Two of these blocks carry each door of a robot's goods cabinet and also stop it when open. Four per robot, 600 a year.

Datum: the vertical pivot axis; x towards the cabinet, y outboard, away from the shut door; z = 0 at the block's lower end.

- A 3 mm front sheet has its outer face at x = 11. Behind it a frame post stands from y = 14 to 34. The sheet ends at y = 33. The cabinet's side shell begins at x = 1, where its inner face is at y = 31.5; further back it curves away outboard.
- The door turns on a hardened 6 x 18 mm pin and rests on the block at z = 32. It is lifted off upwards. Below, it leaves the block free down to z = −11, or −2 when lifted 9 mm.
- While it turns, the door's skin passes 7.2 mm from the axis.
- The door is 16 mm thick, centred on the axis, and must stop at 150 degrees against 2 mm of rubber.
- A 150 N knock acts 325 mm from the axis, shared by two blocks.

The stop decides the shape. The further out it sits, the lower the forces, but the sheet ends at y = 33 and the shell's front edge is nearer still, at y = 31.5. The lug reaches y = 30.7 and clears that edge by 0.8 mm. I place the stop face 19 to 28 mm from the axis, angled to meet the door squarely at 150 degrees. Each block's lug then takes 75 × 325/23.5 = 1,040 N, and the pin 960 N.

The lug lies in front of the frame post, so its push goes through the sheet straight into the post.

Round the pin the body is only 11 mm wide with 3.5 mm corner radii, so the door's skin clears it. A 5 mm waist links body and lug.

The pin presses 10 mm deep into a hole reamed to 5.97 mm from the top. Two M4 threads enter from the back at z = 5 and 15, below that hole.

It is milled from 6061-T6. The outline and the pin's hole are cut in one set-up, which keeps the stop true to the axis.

CAD program (build123d, mm):

```python
"""Hinge block."""

from build123d import *

X = Vector(1, 0, 0)
Z = Vector(0, 0, 1)
CUT = Mode.SUBTRACT
SECTION = 20
POST_XS = (-233, 238)
FASCIA_T = 3
FASCIA_X = POST_XS[0] - SECTION / 2 - FASCIA_T
GASKET_GAP = 3  # between the shut door and the front sheet
DOOR_T = 16
DOOR_SWING = 150
PIVOT_X = FASCIA_X - GASKET_GAP - DOOR_T / 2
PIVOT_D = 6
HINGE_W = 11
HINGE_H = 32
HINGE_SCREWS = (5, 15)
STOP_LUG = (19, 28)
DOOR_BUFFER_T = 2


def facing(point, way, across=None):
    """A place whose z points that way."""
    return Location(Plane(origin=point, x_dir=across, z_dir=way))


def rods(d, points, start, end, axis=Z, mode=Mode.ADD):
    """Cylinders along an axis; the points give the two other coordinates."""
    k = list(axis).index(1)
    with Locations(*[facing((*p[:k], (start + end) / 2, *p[k:]), axis) for p in points]):
        Cylinder(d / 2, abs(end - start), mode=mode)


def holes(d, points, start, end, axis=Z):
    rods(d, points, start, end, axis, CUT)


O = [(0, 0)]
HINGE_BACK, HINGE_TAP, PIVOT_DEPTH, PIVOT_SEAT = FASCIA_X - PIVOT_X, 12, 11, PIVOT_D - 0.03  # reamed under size, so that the pin is a press fit

h, (near, far), throat = HINGE_W / 2, STOP_LUG, (6, 12)
lug = [Vector(-DOOR_T / 2 - behind, -run).rotate(Axis.Z, -DOOR_SWING) for behind, run in ((DOOR_BUFFER_T + 3, far), (DOOR_BUFFER_T, far), (DOOR_BUFFER_T, near))]
with BuildPart() as hinge:
    with BuildSketch() as outline:
        Polygon((-h, -h), (HINGE_BACK, -h), (HINGE_BACK, lug[0].Y), *[(p.X, p.Y) for p in lug], throat, (throat[0], h), (-h, h), align=None)
        fillet([v for v in outline.vertices() if v.X <= throat[0] and v.Y <= throat[1]], 3.5)
    extrude(amount=HINGE_H)
    holes(4, [(0, up) for up in HINGE_SCREWS], HINGE_BACK - HINGE_TAP, HINGE_BACK, X)
    holes(PIVOT_SEAT, O, HINGE_H - PIVOT_DEPTH, HINGE_H)

result = hinge.part
```
